A round equipment pod on an indoor aircraft needs a cover that comes off by hand, yet leaves the emergency disconnect within reach of two fingers while closed. The pod's rim is 110 mm outside and 108 inside, with four inward catches 90° apart, one of them 22.5° anticlockwise from the rear as seen from above, each 10° wide, 2 high and 1.5 deep, their undersides sloping 2°. The disconnect key stands 43 mm behind the pod's axis; its pull tab is 5 mm thick at the bead, lies front to back, and ends 5 mm above the rim. Propellers below draw cooling air down through the pod, and a single lid is made each year.

The key decides the height. The lid stands 6 mm above the rim, so the tab ends 1 mm below its outer face: protected from a knock, but easy to grip. The window is 40 mm wide and leaves 17.5 mm on each side of the tab's bead for a finger. Its corners are rounded to 3 mm.

Nine slots of 20 x 4 mm, spread round the other 240°, let in about 690 mm² of cooling air besides the window.

The lid is PA12 from powder, because its spigot has undercut slots that would need supports in filament. The top is 1.4 mm thick. An 18° turn brings the catches into slots that slope 2° and pull the lid down on the rim. Detents hold it there against vibration, and four ribs centre the spigot, which otherwise has 0.5 mm of play a side.

The part in build123d (millimetres):

```python
"""Lid."""

from math import degrees, radians, tan
from build123d import *

RAILS = (0, 90, 180, 270)
LEAD_IN = 0.4
SLIDE = 0.5
WALL = 1.0
POD_R = 55
RIM_Z = 390
TOP_Z = 396
LID_TOP_R = 53.4
LID_T = 1.4
LID_EDGE = 1.5
VENTS, VENT_ARC, VENT_R, VENT_L, VENT_W = 9, 240, 35, 20, 4
KEY_WINDOW_W, KEY_WINDOW_Y, KEY_WINDOW_R = 40, 31, 3  # two fingers reach the disconnect key through the lid
SPIGOT_L, SPIGOT_T, CATCH_D, CATCH_H, CATCH_ARC, TWIST = 5.3, 2.7, 1.5, 2, 10, 18  # the twist lock of rim and lid
DETENT, DETENT_TOP, DETENT_RAMP = 0.7, 0.6, 30  # how far it pushes a catch aside, its flat, its slope
LOCK_SLOPE, OVERRUN, CENTRING_ARC = 2, 6, 3  # degrees: the slots are slanted and run on past the detent, so that they draw tight; four ribs centre the spigot
SPIGOT_R = POD_R - WALL - SLIDE
CATCHES = tuple(a + 22.5 for a in RAILS)


def ring_sector(profile, start, arc):
    """An (r, z) profile swept about the upright axis."""
    with BuildPart() as sector:
        with BuildSketch(Plane.XZ.rotated((0, 0, start))):
            Polygon(*profile, align=None)
        revolve(axis=Axis.Z, revolution_arc=arc)
    return sector.part


def slanted(sector, z, angle):
    """A catch or its slot, cut off below on the slope where the two meet when locked."""
    normal = Vector(0, 0, 1).rotate(Axis.X, LOCK_SLOPE).rotate(Axis.Z, angle)
    return sector.split(Plane((0, 0, z - CATCH_H), z_dir=normal), Keep.TOP)


def lock_spigot():
    """The inner half of a twist lock, below z = 0: an entry, a slanted slot and a detent for each catch. It draws tight clockwise."""
    r, floor = SPIGOT_R, SPIGOT_R - CATCH_D
    run = 1 / tan(radians(DETENT_RAMP))
    crest, root = floor + SLIDE + DETENT, floor - SLIDE
    top, foot = DETENT_TOP / 2, DETENT_TOP / 2 + (crest - root) * run
    slot = [(POD_R, 0), (floor, 0), (floor, -SPIGOT_L), (POD_R, -SPIGOT_L)]
    rib = [(floor, 0), (POD_R - WALL, 0), (POD_R - WALL, -CATCH_H), (floor, -SPIGOT_L)]
    with BuildPart() as spigot:
        add(ring_sector([(r, 0), (r - SPIGOT_T, 0), (r - SPIGOT_T, -SPIGOT_L), (r - LEAD_IN, -SPIGOT_L), (r, LEAD_IN - SPIGOT_L)], 0, 360))
        add([slanted(ring_sector(slot, a - TWIST - CATCH_ARC / 2, TWIST + CATCH_ARC + OVERRUN), 0, a) for a in CATCHES], mode=Mode.SUBTRACT)
        add([ring_sector(slot, a - TWIST - CATCH_ARC / 2 - 1, CATCH_ARC + 2) for a in CATCHES], mode=Mode.SUBTRACT)
        add([ring_sector(rib, a + 2 * TWIST, CENTRING_ARC) for a in CATCHES])
        with BuildSketch():
            with PolarLocations(0, len(CATCHES), CATCHES[0] - CATCH_ARC / 2 - degrees((top + DETENT * run) / floor)):
                Polygon((root, -foot), (crest, -top), (crest, top), (root, foot), align=None)
        extrude(amount=-CATCH_H - SLIDE)
    return spigot.part


height, inner = TOP_Z - RIM_Z, SPIGOT_R - SPIGOT_T
with BuildPart() as lid:
    with BuildSketch(Plane.XZ):
        Polygon((POD_R, 0), (POD_R, LID_EDGE), (LID_TOP_R, height), (0, height), (0, height - LID_T), (inner, height - LID_T), (inner, 0), align=None)
    revolve(axis=Axis.Z)
    add(lock_spigot())
    with BuildSketch() as openings:  # the disconnect key's window at the rear, and vents by which the rotors draw air through the pod
        with Locations((0, KEY_WINDOW_Y)):
            Rectangle(KEY_WINDOW_W, POD_R, align=(Align.CENTER, Align.MIN))
        Circle(inner, mode=Mode.INTERSECT)
        fillet(openings.vertices(), KEY_WINDOW_R)
        with PolarLocations(VENT_R, VENTS, RAILS[3] - VENT_ARC / 2, VENT_ARC, endpoint=True):
            SlotOverall(VENT_L, VENT_W)
    extrude(amount=height, mode=Mode.SUBTRACT)

result = lid.part
```
